Each rear arm of a small quadcopter ends in a pod, open below, with a motor and a gear inside. This part closes pod and arm. Datum: x from the arm's fold pivot, z 0 at the pod's rim; mm.

- Pod outline: tangents round R12.3 at (37,0) and R4 at (21.6,±4); its wall is 0.95.
- The hollow beam is 9.5 wide inside. Close it from x 9.5 to the pod; leads lie above z 1.2.
- Gear Ø18.2 at (37,0), z -3.3 to -1.3; its shaft ends at z -3.5.
- Motor Ø8.5 at (26.57,0), 5.7 g, front face at z -0.2. It is a push fit and must not creep out. Its shaft tip is at z -5.2; the pinion on it, Ø4.2, spans z -3.5 to -1.1.
- The arm has pilot holes for 1.4 x 4 screws at (26.2,±6.8).
- The motor draws its cooling air from below.
- The ground is at z -17.
- 400,000 a year.

A shallow ABS tray, injection moulded with 0.95 mm walls, covers the gear at little weight. Its skin lies at z -4.8, which leaves 0.55 mm between the floor and the gear.

The motor's shaft reaches lower than that, so it passes through a 4 mm hole in the floor. Four ribs across the underside stand 1 mm proud and end 0.6 mm below the shaft's tip, so a flat surface meets the ribs first.

An upright rib ends 0.2 mm under the rim of the motor can. If the push fit loosens, the motor can drop no further.

Three small ribs reach 1.2 mm up inside the pod's wall and locate the cup. A tongue 9.3 mm wide and 1.1 mm thick runs inward between the beam's walls and covers the leads. Its outer end rests on the rim of the tray's end wall and stops at x 18.5, 0.05 mm short of that wall's inner face. An end only 0.1 mm past the face would overhang the tray, an undercut that catches the mould's core. The two screws sit in wells with their heads' seats at z -1.1, which leaves 2.9 mm of thread in the arm.

Five more 4 mm holes let in air.

The model, in FreeCAD:

```python
"""Rear pod cup. z counts from the ground, so the pod's rim lies at z 17."""

import FreeCAD as App
import Part
from FreeCAD import Vector
from math import acos, atan2, cos, dist, pi, radians, sin, tan

ARM_L = 37  # fold pivot to rotor
WALL = 0.95
DRAFT, RIB_DRAFT = 1, 0.55
SMALL_HEAD = 2.7
SMALL_CLEAR = 1.6
STUB_R = 9.25
ARM_Z = 17
BEAM_W = 11.4
POD_R = 12.3
POD_END_X = ARM_L - 19.4
POD = [(ARM_L, 0, POD_R), (POD_END_X + 4, 4, 4), (POD_END_X + 4, -4, 4)]
REAR_CUP_Z = 12.2
CUP_RIBS_X = (20.4, 23.2, 29.4, 32.2)
CUP_SCREW, CUP_SEAT_Z = (26.2, 6.8), 15.9
MODULE = 0.4
PINION_TEETH = 8
GEAR_TEETH = 44
MESH_PLAY = 0.03
MOTOR_X = ARM_L - MODULE * (PINION_TEETH + GEAR_TEETH) / 2 - MESH_PLAY
MOTOR_Z = 16.8


def belt(circles, z=0, inset=0):
    """The outline of tangents and arcs that runs counter-clockwise round circles (x, y, radius)."""
    circles = [(x, y, r - inset) for x, y, r in circles]
    normals = [atan2(b[1] - a[1], b[0] - a[0]) - acos((a[2] - b[2]) / dist(a[:2], b[:2])) for a, b in zip(circles, circles[1:] + circles[:1])]
    on = lambda c, angle: Vector(c[0] + c[2] * cos(angle), c[1] + c[2] * sin(angle), z)
    edges = []
    for k, c in enumerate(circles):
        start, end = normals[k - 1], normals[k]
        turn = (end - start) % (2 * pi)
        edges.append(Part.Arc(on(c, start), on(c, start + turn / 2), on(c, end)).toShape())
        edges.append(Part.LineSegment(on(c, end), on(circles[(k + 1) % len(circles)], end)).toShape())
    return Part.Wire(edges)


def lean(height, draft=DRAFT):
    return abs(height) * tan(radians(draft))


def drafted(circles, z0, z1, inset=0, draft=DRAFT):
    """An extrusion of a belt that narrows from z0 toward z1."""
    return Part.makeLoft([belt(circles, z0, inset), belt(circles, z1, inset + lean(z1 - z0, draft))], True, True)


def rib(x0, x1, y0, y1, z0, z1, draft=RIB_DRAFT):
    """A block that narrows from z0 toward z1; with a negative draft it widens."""
    def level(z, d):
        corners = [(x0 + d, y0 + d), (x1 - d, y0 + d), (x1 - d, y1 - d), (x0 + d, y1 - d), (x0 + d, y0 + d)]
        return Part.makePolygon([Vector(x, y, z) for x, y in corners])

    return Part.makeLoft([level(z0, 0), level(z1, lean(z1 - z0, draft))], True, True)


def pin(d, z0, z1, draft=RIB_DRAFT, at=(0, 0)):
    """A round boss or core pin, d across at z0, that narrows toward z1; with a negative draft it widens."""
    base, axis = Vector(*at, z0), Vector(0, 0, 1 if z1 > z0 else -1)
    if draft:
        return Part.makeCone(d / 2, d / 2 - lean(z1 - z0, draft), abs(z1 - z0), base, axis)
    return Part.makeCylinder(d / 2, abs(z1 - z0), base, axis)


def cup_form(bottom, wall=0.0):
    """A pod cup's skin, or what lies a wall inside it."""
    form = drafted(POD, ARM_Z, bottom + wall, wall)
    edges = [e for e in form.Edges if abs(e.CenterOfMass.z - bottom - wall) < 0.01]
    return form.makeFillet(1.3 - wall, edges)


def cup_wells():
    return [pin(SMALL_HEAD + 0.3, CUP_SEAT_Z, 0, -RIB_DRAFT, (CUP_SCREW[0], side * CUP_SCREW[1])) for side in (-1, 1)]


def round_rotor(shape):
    """Three copies of a shape, turned about the rotor's axis."""
    return [shape.rotated(Vector(ARM_L, 0, 0), Vector(0, 0, 1), angle) for angle in (-80, 0, 80)]


bottom = REAR_CUP_Z
ribs_x = CUP_RIBS_X

x, y = CUP_SCREW
# screw wells, locating ribs and the rib that keeps the motor up
fittings = rib(POD_END_X, MOTOR_X - 2.6, -0.5, 0.5, MOTOR_Z - 0.2, 0, -RIB_DRAFT)
fittings = fittings.multiFuse(
    [pin(4.9, ARM_Z, 0, -RIB_DRAFT, (x, side * y)) for side in (-1, 1)]
    + round_rotor(rib(ARM_L + POD_R - 2.3, ARM_L + POD_R - 0.3, -0.6, 0.6, 0, ARM_Z))
)
fittings = fittings.common(cup_form(bottom, WALL / 2))
fittings = fittings.multiFuse(
    round_rotor(rib(ARM_L + POD_R - 2.15, ARM_L + POD_R - WALL - 0.05, -0.46, 0.46, ARM_Z, ARM_Z + 1.2, 0))
).removeSplitter()

skin = drafted(POD, ARM_Z, bottom - 2, 0.6)
cup = cup_form(bottom).multiFuse(
    [rib(rib_x - 0.7, rib_x + 0.7, -POD_R, POD_R, bottom + 0.9, bottom - 1).common(skin) for rib_x in ribs_x]
).removeSplitter()
cup = cup.cut(cup_form(bottom, WALL))
cup = cup.fuse(fittings).removeSplitter()
for tool in cup_wells() + [pin(SMALL_CLEAR, CUP_SEAT_Z, ARM_Z, 0, (x, side * y)) for side in (-1, 1)]:
    cup = cup.cut(tool)
# the tongue ends on the wall's rim, clear of the mould's core
tongue = rib(STUB_R + 0.3, POD_END_X + WALL - 0.05, -BEAM_W / 2 + WALL + 0.1, BEAM_W / 2 - WALL - 0.1, ARM_Z, ARM_Z + 1.1)
cup = cup.fuse(tongue).removeSplitter()

# vents
vents = [(ARM_L + 0.5 + 6 * cos(radians(angle)), 6 * sin(radians(angle))) for angle in (-75, -25, 25, 75)]
vents += [(MOTOR_X, 0), (ARM_L - 1, 0)]
for vent_x, vent_y in vents:
    cup = cup.cut(Part.makeCylinder(2, ARM_Z, Vector(vent_x, vent_y, 0)))

result = cup.removeSplitter()
Part.show(result)
```
